- Carries everything in a mains power module, 50.5 wide, 40 high, 305 long; nothing may protrude. Indoors; 50,000 a year.
- Datum: x mid-width, y front face, z underside; mm.
- Board, underside z 4, on 4.2 mm standoffs at x/y −18/299, 16.5/74.5, −12.5/129, −1.5/226.5, 16.5/292; enters 9.5 right of its place.
- Front panel: 3 mm rivets, x/y ±14/5.5, left y/z 4.8/17; 80 N pull. Its corner fills x>22.4, y<1.6.
- Cover: 0.8 mm sheet over the top and the right side; M3 at x/y −19/19, −19/290; right y 30, 119, 208, 297, z 11. Its 8 mm tongues hook left at y 111, 211.
- Fan 40×40×28, end flanges 5.5 with corners rounded 3.5, duct 41.6 round, cut flat at 40: centre x −2, y 38.2–66.2; bracket M3, left y/z 51.5/8, 51.5/32.
- Latch, left: 2 mm rivets y/z 32/27.2, 32/32.8; 0.8 mm teeth z 26.5, 33.5, y 10.6–17, swinging 0.45 forward; 60 N.
- Earth screw M3, x/y −2/28.
- Bay needs, left: notch from y 295, z 8.5–19; slot 9×1.8 at y/z 298/4.2.

The board has to come in from the right, so this is one folded sheet with a full left wall and only a 7.5 mm lip on the right. Ears rise from the lip to z 15 for the cover's screws. At the top left a 3 mm ledge gives the cover's tongues something to hook under, and widens to ears at its two screws.

Galvanised steel, 0.8 mm, comes off a progressive die with its finish on; 50,000 a year pays for the tool. Such sheet is too thin for M3 threads, so the cover's holes are drawn into collars 1.8 mm long. Holes for screws and rivets from outside are countersunk by about 0.6 mm, which keeps the heads flush.

The fan is as high as the module, so the floor has an H-shaped window: wide at the fan's two flanges, narrow at its round duct.

The slots for the teeth are 7.8 mm long. They leave 1 mm in front, where the teeth swing, and 0.4 mm behind.

CAD program (CadQuery, mm):

```python
"""Base."""

import cadquery as cq

W, H, L = 50.5, 40, 305
T, R = 0.8, 0.8  # sheet, inside bend radius
BEND = T + R
RELIEF = BEND + T / 2  # a cut beside a flange reaches so far from the corner
INNER = W / 2 - T  # inside of the side walls
TOP = H - T  # underside of the cover
RIVET_PLAY = 0.1
LEDGE_W, LEDGE_Y = 3, (8.5, 296)  # flange of the left wall, under the cover
LIP_H, EAR_W = 7.5, 8  # right lip of the base and the ears for screws
LEFT_SCREWS = [(-19, 19), (-19, 290)]
RIGHT_SCREWS = [(30 + 89 * i, 11) for i in range(4)]  # y, z
SLIT_W = 1
KEY_NOTCH_Y, KEY_NOTCH_Z, REAR_SLOT_AT, REAR_SLOT = 295, (8.5, 19), (298, 4.2), (9, 1.8)
M3 = 3
COLLAR_H = 1
HEAD_D, HEAD_HOLE, SINK_DEPTH = 5.6, 4.4, 0.6  # undercut countersunk head
FOOT_X = 22.4
SIDE_RIVET, PANEL_RIVET_D = (4.8, 17), 3
FLOOR_RIVETS = [(-14, 5.5), (14, 5.5)]
LATCH_Z = 30
LATCH_RIVETS, LATCH_RIVET_D = [(32, LATCH_Z + dz) for dz in (-2.8, 2.8)], 2
TOOTH_Z = (-3.5, 3.5)
TOOTH_SLOT_Y, TOOTH_SLOT = 13.5, (7.8, 1.8)  # longer in front of the teeth, whose tips swing forward as they sink
FAN_X = -2
FAN_Y = 38.2
FAN_DEEP = 28
FAN_FLANGE = 5.5
FAN_WINDOW, FAN_PLAY = (39.8, 18.4), 0.4  # widths over the flanges and over the duct, with about 1.2 of room on each side where they pass the sheet
BRACKET_SCREWS = [(51.5, H / 2 + dz) for dz in (-12, 12)]
KEY_SCREW, BOARD_SCREWS = (-18, 299), [(16.5, 74.5), (-12.5, 129), (-1.5, 226.5), (16.5, 292)]
STANDOFFS, STANDOFF_D = [KEY_SCREW, *BOARD_SCREWS], 4.2
EARTH_AT = (-2, 28)


def span(x, y, z):
    """A block between pairs of limits."""
    size = [abs(b - a) for a, b in (x, y, z)]
    return cq.Workplane("XY", origin=(min(x), min(y), min(z))).box(*size, centered=False)


def rounded(plane, origin, points, size, r):
    """Plates with rounded corners, as thick as the sheet."""
    wp = cq.Workplane(plane, origin=origin)
    plates = wp.pushPoints(points).rect(*size).extrude(T)
    return plates.edges(cq.selectors.ParallelDirSelector(wp.plane.zDir)).fillet(r)


def countersinks(body, plane, origin, points, head, hole):
    """Countersunk holes from outside; the planes ZY and YX take the points' coordinates swapped."""
    seats = body.copyWorkplane(cq.Workplane(plane, origin=origin))
    return seats.pushPoints([(b, a) for a, b in points]).cskHole(hole, head, 90, depth=T)


def collars(body, plane, origin, points):
    """Drawn and tapped M3 for 3.6 pitches, in the sheet that lies under the cover."""
    deep = T + COLLAR_H
    outside = cq.Workplane(plane, origin=origin).pushPoints(points).circle((M3 + T) / 2).extrude(-deep)
    bore = cq.Workplane(plane, origin=origin).pushPoints(points).circle(M3 / 2).extrude(-deep)
    return body.union(outside).cut(bore)


ear_tip, ear_top = LEFT_SCREWS[0][0] + EAR_W / 2, RIGHT_SCREWS[0][1] + EAR_W / 2

# the folded sheet: a tube, open above the lip and beside the ledge
base = span((-W / 2, INNER), (0, L), (0, TOP)).edges("|Y").fillet(BEND)
base = base.cut(span((-INNER, INNER - T), (0, L), (T, TOP - T)).edges("|Y").fillet(R))
base = base.cut(span((ear_tip, W / 2), (0, L), (ear_top, H)))

# the ledge, trimmed between its ears
ledge_x = LEDGE_W - W / 2
ledge_ears = rounded(
    "XY", (0, 0, TOP - T), [(ear_tip - EAR_W, y) for _, y in LEFT_SCREWS], (2 * EAR_W, EAR_W), 2
)
base = base.cut(span((ledge_x, ledge_x + 2 * EAR_W), (0, L), (TOP - T, TOP)).cut(ledge_ears))

for end, slit in ((0, (LEDGE_Y[0] - SLIT_W, LEDGE_Y[0])), (L, (LEDGE_Y[1] + SLIT_W, LEDGE_Y[1]))):
    base = base.cut(span((-W / 2, 0), (end, slit[1]), (TOP - RELIEF, TOP)))
    # beyond the ledge the wall runs straight up
    base = base.union(span((-W / 2, -INNER), (end, slit[0]), (TOP - RELIEF, TOP)))

# the lip, trimmed between its ears
lip_ears = rounded(
    "YZ", (INNER - T, 0, 0), [(y, ear_top - EAR_W) for y, _ in RIGHT_SCREWS], (EAR_W, 2 * EAR_W), 2
)
base = base.cut(span((INNER - T, INNER), (0, L), (LIP_H, LIP_H + 2 * EAR_W)).cut(lip_ears))

base = base.cut(span((FOOT_X, W / 2), (0, BEND), (0, LIP_H)))  # room for the panel's corner
base = base.cut(span((-W / 2, -INNER), (KEY_NOTCH_Y, L), KEY_NOTCH_Z))

left = (-W / 2, 0, 0)
base = base.cut(rounded("YZ", left, [REAR_SLOT_AT], REAR_SLOT, 0.5))
base = base.cut(rounded("YZ", left, [(TOOTH_SLOT_Y, LATCH_Z + z) for z in TOOTH_Z], TOOTH_SLOT, 0.5))

# The H that lets the 40 mm fan stand in a case 40 high.
fan_at = (FAN_X, FAN_Y + FAN_DEEP / 2, 0)
base = base.cut(cq.Workplane("XY", origin=fan_at).rect(FAN_WINDOW[1], FAN_DEEP).extrude(T))
base = base.cut(
    cq.Workplane("XY", origin=fan_at)
    .pushPoints([(0, dy * (FAN_DEEP - FAN_FLANGE) / 2) for dy in (-1, 1)])
    .rect(FAN_WINDOW[0], FAN_FLANGE + 2 * FAN_PLAY)
    .extrude(T)
)

base = collars(base, "XY", (0, 0, TOP), LEFT_SCREWS)
base = collars(base, "YZ", (INNER, 0, 0), RIGHT_SCREWS)

floor = (0, 0, 0)
base = countersinks(base, "ZY", left, BRACKET_SCREWS, HEAD_D, HEAD_HOLE)
base = countersinks(base, "YX", floor, [EARTH_AT], HEAD_D, HEAD_HOLE)
for plane, origin, points, d in (
    ("ZY", left, [SIDE_RIVET], PANEL_RIVET_D),
    ("YX", floor, FLOOR_RIVETS, PANEL_RIVET_D),
    ("ZY", left, LATCH_RIVETS, LATCH_RIVET_D),
):
    base = countersinks(base, plane, origin, points, d + 2 * SINK_DEPTH, d + RIVET_PLAY)

base = base.cut(cq.Workplane("XY").pushPoints(STANDOFFS).circle(STANDOFF_D / 2).extrude(T))

result = base
```
